Where the front and rear halves of a robot's plastic column meet, their thin edges must stay level with each other; this part does that for the lower left seam, on 200 robots a year. Heights are from the floor, x from the column's middle and y rearward: the outer skin at the seam passes through (88, −132) at 500 mm, (80, −124) at 560, (78, −106) at 640, (79, −87) at 720 and (82, −64) at 800. Both shells are 3 mm thick with a 0.6 mm gap between them. The front shell is already in place when the rear one is pushed on from behind. Hands may press on the seam.

The edges need a lap behind them, fixed to one shell and free under the other. Since the rear shell arrives last, the tongue is bonded into that one and slides under the front shell's edge.

It runs from 510 to 825 mm up, so it supports the front shell's edge along 315 mm instead of at a few points. The curve changes all the way, and at 200 a year printing in PA12 powder makes it without a tool. The nylon is tough enough for a thin lip that gets pushed home by feel.

The section is about 3 mm thick and reaches roughly 9 mm to each side of the seam. The rear half follows the shell's inner face with 0.1 mm for glue. The front half lies 0.4 mm under its shell, and its tip drops another 0.5 mm and thins to 1.5 mm, as a lead-in on both faces.

By itself the tongue keeps the edges level one way only. A hand on the front edge presses it onto the tongue after 0.4 mm, but a hand on the rear edge pushes shell and tongue inward together, and nothing stops them. So I ask the front shell's designer for a lip along the same 315 mm: 3 mm thick, bonded in from 11 to 23 mm ahead of the seam, and reaching back over the last 6 mm of the tongue's inner side with 0.4 mm of play. The tongue then slides into a slot, and each edge carries the other. Without the lip the need isn't met, so neither piece is made without the other.

The tip is thinned for that slot. At 2.25 mm thick it would pass the lip's edge by only 0.1 mm, and could catch on it out of sight. At 1.5 mm it has 0.5 mm to spare, and a 1 mm chamfer on the lip's edge, which I ask for too, makes that 1.5 mm.

The model, in CadQuery:

```python
"""Lower left tongue. Its origin lies in the column's middle (x = 0), 510 mm above the floor and at the seam's y there, -131.4; z runs straight to the seam at 825 mm, leaning 13.6 degrees rearward."""

import math
import cadquery as cq

GLUE = 0.1
WALL, FULLNESS = 3, 2.1
SKIN = [  # height, half width, front, widest line (on the column, the seam), rear
    (130, 236, -271, 4, 280), (150, 235, -271, 3, 276), (175, 230, -271, -4, 263), (200, 223, -270, -12, 245), (250, 205, -266, -33, 200),
    (300, 182, -259, -57, 145), (350, 156, -250, -85, 80), (400, 128, -240, -111, 18), (450, 104, -228, -128, -23), (500, 88, -215, -132, -47),
    (560, 80, -198, -124, -61), (640, 78, -172, -106, -68), (720, 79, -146, -87, -61), (800, 82, -128, -64, -40), (880, 86, -116, -33, -9),
    (960, 90, -100, 4, 29), (1040, 93, -80, 43, 68), (1120, 94, -50, 82, 107), (1200, 91, -15, 117, 142), (1260, 83, 20, 134, 158),
    (1310, 68, 50, 138, 158), (1350, 48, 75, 132, 147)]
TONGUE_LAP, TONGUE_T, TONGUE_PLAY, TONGUES = 9, 3, 0.4, {"lower": (510, 825), "upper": (880, 1195)}  # the laps under the column's seams


def sizes_at(z):
    """Half width, front, widest line and rear at a height, on smooth curves through the rows."""
    k = min(max(sum(row[0] <= z for row in SKIN) - 1, 0), len(SKIN) - 2)
    before, a, b, after = SKIN[max(k - 1, 0)], SKIN[k], SKIN[k + 1], SKIN[min(k + 2, len(SKIN) - 1)]
    step = b[0] - a[0]
    t = (z - a[0]) / step
    return [a[i] + t * t * (3 - 2 * t) * (b[i] - a[i]) + step * t * (1 - t) * ((1 - t) * (b[i] - before[i]) / (b[0] - before[0]) - t * (after[i] - a[i]) / (after[0] - a[0])) for i in range(1, 5)]


def oval(turn):
    c, s = math.cos(math.radians(turn)), math.sin(math.radians(turn))
    r = (abs(c) ** FULLNESS + abs(s) ** FULLNESS) ** (-1 / FULLNESS)
    return r * c, r * s


def skin_point(turn, z, inset=0):
    """The point of the skin at a height and an angle from +x, or the one that lies inset under it."""
    half, front, widest, rear = sizes_at(z)
    u, v = oval(turn)
    point = cq.Vector(half * u, widest + (rear - widest if v > 0 else widest - front) * v, z)
    if inset:
        along = skin_point(turn + 0.01, z) - skin_point(turn - 0.01, z)
        up = skin_point(turn, z + 1) - skin_point(turn, z - 1)
        point = point - along.cross(up).normalized() * inset
    return point


def point_on(level, turn, inset=0):
    z = level
    while abs(off := (point := skin_point(turn, z, inset)).z - level) > 1e-3:
        z -= 0.9 * off
    return cq.Vector(point.x, point.y, level)


def column_body(side, inset=0):
    """The front (-1) or rear (1) half of the column, running on past its trimmed edges."""
    sections = []
    for z in range(370, 1351, 35):
        points = [point_on(z, side * turn, inset) for turn in range(0, 181, 10)]
        past, flare = cq.Vector(0, -side * (12 + inset), 0), cq.Vector(2, 0, 0)
        skin = cq.Edge.makeSpline(points, parameters=list(range(19)))
        corners = [points[-1], points[-1] + past - flare, points[0] + past + flare, points[0]]
        sections.append(cq.Wire.assembleEdges([skin, *(cq.Edge.makeLine(a, b) for a, b in zip(corners, corners[1:]))]))
    return cq.Solid.makeLoft(sections)


def tongue_section(z):
    """Behind the seam it runs into the rear shell's wall; before it, it lies between the front shell and that shell's lip, with play and a lead-in on both faces."""
    _, front, widest, rear = sizes_at(z)
    inward, outward = cq.Vector(-TONGUE_T, 0, 0), cq.Vector(3, 0, 0)
    before, behind = (math.degrees(math.asin(TONGUE_LAP / (widest - y))) for y in (front, rear))
    tip, middle, seam = (point_on(z, -share * before, WALL + TONGUE_PLAY + lead_in) for share, lead_in in ((1, 0.5), (0.5, 0), (-0.05, 0)))
    root = point_on(z, -behind, WALL + GLUE)
    return cq.Wire.makePolygon(
        [tip, middle, seam, seam + outward, cq.Vector(seam.x, root.y, z) + outward, root + inward, seam + inward, tip + inward * 0.5],
        close=True)


def tongue_plane(level):
    """With z along the seam."""
    low, high = (cq.Vector(0, sizes_at(z)[2], z) for z in TONGUES[level])
    return cq.Plane(low, cq.Vector(1, 0, 0), high - low)


level = "lower"

(low, high), local = TONGUES[level], cq.Location(tongue_plane(level)).inverse
tongue = cq.Solid.makeLoft([tongue_section(z).moved(local) for z in range(low, high + 1, 35)])

result = cq.Workplane(obj=tongue).intersect(cq.Workplane(obj=column_body(1, WALL + GLUE).moved(local)))
```
